A ten-turn potentiometer reads an actuator's position through a gear wheel on its shaft, and needs a mount. The wheel meshes with a small gear that runs round a fixed pin, so the two axes must stay 26.5 mm apart. The pin ends in a 4 mm tail, which is the datum (0, 0) for places in mm (across, up).

The potentiometer weighs 17 g, has an M10 x 0.75 bushing and belongs at (2.3, 26.4). Two posts with M4 threads end in the mount's plane at (-35.4, 33.2) and (-21.4, 41.2). A boss 20.3 mm across passes through that plane at (-24.4, 10.2) and must stay clear. A bundle of leads runs by near (-37, 24) and has to be tied there. The unit works on vibrating outdoor machines, inside a sealed housing; 20,000 a year.

All the fixing points lie in one plane, so a flat plate does the job: 2 mm galvanised steel, stamped in one piece with no bends.

The mesh depends on the distance between pin and potentiometer, so both holes are punched in the same part. The pin's tail fits closely in a 4.05 mm hole and locates the plate. The potentiometer's bushing goes through 10.1 mm and is clamped by its nut. The two screw holes are 4.5 mm, loose on M4, so the posts hold the plate without fighting the pin for its position.

The lower edge is notched round the boss and stays about 2 mm clear of it. On the far side the plate reaches down below the outer post to a 4 mm eye for the cable tie, which keeps the leads from swinging into the gears. Corners of the outline are rounded to 5 mm, which is kind to punch and leads.

The part in FreeCAD (millimetres):

```python
"""Pot bracket.

The origin is the axis of the actuator's screw, not the pin: the hole for the pin's tail is at (10.4, 43.8).
"""

from math import acos, atan2, cos, degrees, dist, radians, sin

import FreeCAD as App
import Part
from FreeCAD import Vector

CENTRE = (0, 0)


def polar(r, angle, start=CENTRE):
    return start[0] + r * cos(radians(angle)), start[1] + r * sin(radians(angle))


def heading(a, b):
    return degrees(atan2(b[1] - a[1], b[0] - a[0]))


OVERRIDE = (-14, 54)
BRACKET = 2
POSTS = [(-25, 77), (-11, 85)]
TIE_EYE = (-27, 67.5)
TIE_EYE_D = 4
LAY_PINION = (1, 15)
IDLER_GEAR = (1, 38)
OUTPUT_GEAR = (1, 52)
SENSOR_PINION, SENSOR_WHEEL = (0.5, 20), (0.5, 86)
POT_THREAD = 10
PIN_TAIL = 4


def centres(a, b):
    return a[0] * (a[1] + b[1]) / 2


SPAN, NEAR, FAR = dist(CENTRE, OVERRIDE), centres(IDLER_GEAR, OUTPUT_GEAR), centres(IDLER_GEAR, LAY_PINION)
IDLER = polar(NEAR, heading(CENTRE, OVERRIDE) - degrees(acos((SPAN**2 + NEAR**2 - FAR**2) / (2 * SPAN * NEAR))))
POT = polar(centres(SENSOR_PINION, SENSOR_WHEEL), 85, IDLER)
BRACKET_OUTLINE = [(-33.5, 62), (-23, 62), (-17, 67.5), (2, 63), (IDLER[0] - 6, IDLER[1] - 7), (IDLER[0] + 6, IDLER[1] - 7),
                   (POT[0] + 10, POT[1] - 8), (POT[0] + 10, POT[1] + 9), (-12, 92), (-31, 82)]


def hole(centre, radius):
    return Part.makeCylinder(radius, BRACKET + 2, Vector(centre[0], centre[1], -1))


outline = [Vector(x, y, 0) for x, y in BRACKET_OUTLINE]
part = Part.Face(Part.makePolygon(outline + outline[:1])).extrude(Vector(0, 0, BRACKET))

# the upright edges are the only ones centred at mid-thickness
corners = [e for e in part.Edges if abs(e.CenterOfMass.z - BRACKET / 2) < 1e-6]
part = part.makeFillet(5, corners)

holes = [hole(TIE_EYE, TIE_EYE_D / 2)]
holes += [hole(post, 2.25) for post in POSTS]
holes.append(hole(IDLER, (PIN_TAIL + 0.05) / 2))
holes.append(hole(POT, POT_THREAD / 2 + 0.05))

result = part.cut(holes)
Part.show(result)
```
